Between two frame plates 46 apart, the tail end of a drone's electronics bay has to be closed against showers and carry the battery's socket. Measured from the craft's centre and the lower plate's top, two 6 mm spacers stand at x ±34, y 153, the rear arm roots have side faces along the line y = x + 27 and its mirror image, and the lower plate ends at y = 162. The socket bears on the wall's inside at y = 158, centred at height 31; its body is 28 × 15, like that of the plug that reaches it through the wall, its flange 46 × 20, and its two M3 threads lie at x ±19. A hand pushes and pulls the battery plug here at every change. One goes into each of 100 craft a year.

At 100 a year, a wall with bent ends and built-in sleeves is best printed in PA12 powder: it needs no tool and doesn't corrode.

The wall is 2 mm thick. Its middle runs straight across at y = 160, and its ends turn 45 degrees forward toward the arm roots, stopping about 3 mm short. Alone, it would leave an open slit as high as the wall at each end and let showers in. So before it is fitted, a self-adhesive strip of closed-cell foam, 4 mm thick, 10 wide and 46 long, is stuck upright on each rear arm root's side face, where the wall's end squeezes it to 3. A 1 mm bevel under each end lets it ride over the foam as the wall slides down, where a square edge would catch.

Two sleeves with 6.4 mm bores slip over the spacers, so plug forces pass into the frame and the wall needs no screws of its own. It is 45.6 mm high in the 46 mm bay. The spacers, not the nylon, therefore set the distance between the plates.

The socket's window is 29 × 16 mm, half a millimetre clear all round, with two 3.4 mm screw holes beside it. The flange bears on the inside, so pushing the plug in loads the screws and pulling it out presses the flange on the wall.

CAD program (CadQuery, mm):

```python
"""Rear wall."""

import cadquery as cq

CLEAR = {2: 2.4, 3: 3.4, 4: 4.5, 5: 5.5}


def pair(x, y):
    return [(x, y), (-x, y)]


ARM_Z = 405
BAY = 46
FLOOR_Z = ARM_Z - BAY / 2
SPACER_D = 6
END_SPACER = (34, 153)
WALL, WALL_H = 2, BAY - 0.4
REAR_Y, INLET_Z, INLET_SCREWS = 160, 413, pair(19, 0)  # the battery's socket in the rear wall
INLET = (28, 15, 26)


def both_sides(half):
    return half + [(-x, y) for x, y in reversed(half)]


def lug(x, y, diameter, reach):
    """A circle drawn out to a flat lug."""
    r = diameter / 2
    return (
        cq.Workplane("XY", origin=(x, y, 0))
        .moveTo(-r, 0)
        .lineTo(-r, reach)
        .lineTo(r, reach)
        .lineTo(r, 0)
        .threePointArc((0, -r), (-r, 0))
        .close()
        .extrude(WALL_H)
    )


wall = (
    cq.Workplane("XY")
    .polyline(both_sides([(43, REAR_Y), (86, 117), (84.6, 115.6), (42.2, REAR_Y - WALL)]))
    .close()
    .extrude(WALL_H)
    .faces("<Z")
    .edges("<X or >X")
    .chamfer(1)  # the ends slide down over the foam strips on the arm roots
)
for at in pair(*END_SPACER):
    wall = wall.union(lug(*at, 10, 6))
wall = wall.cut(cq.Workplane("XY").pushPoints(pair(*END_SPACER)).circle((SPACER_D + 0.4) / 2).extrude(BAY))

rear = cq.Workplane("XZ", origin=(0, REAR_Y, INLET_Z - FLOOR_Z))
opening = cq.Sketch().rect(INLET[0] + 1, INLET[1] + 1).vertices().fillet(3.5)
wall = wall.cut(rear.placeSketch(opening).extrude(WALL))
wall = wall.cut(rear.pushPoints(INLET_SCREWS).circle(CLEAR[3] / 2).extrude(WALL))

result = wall
```
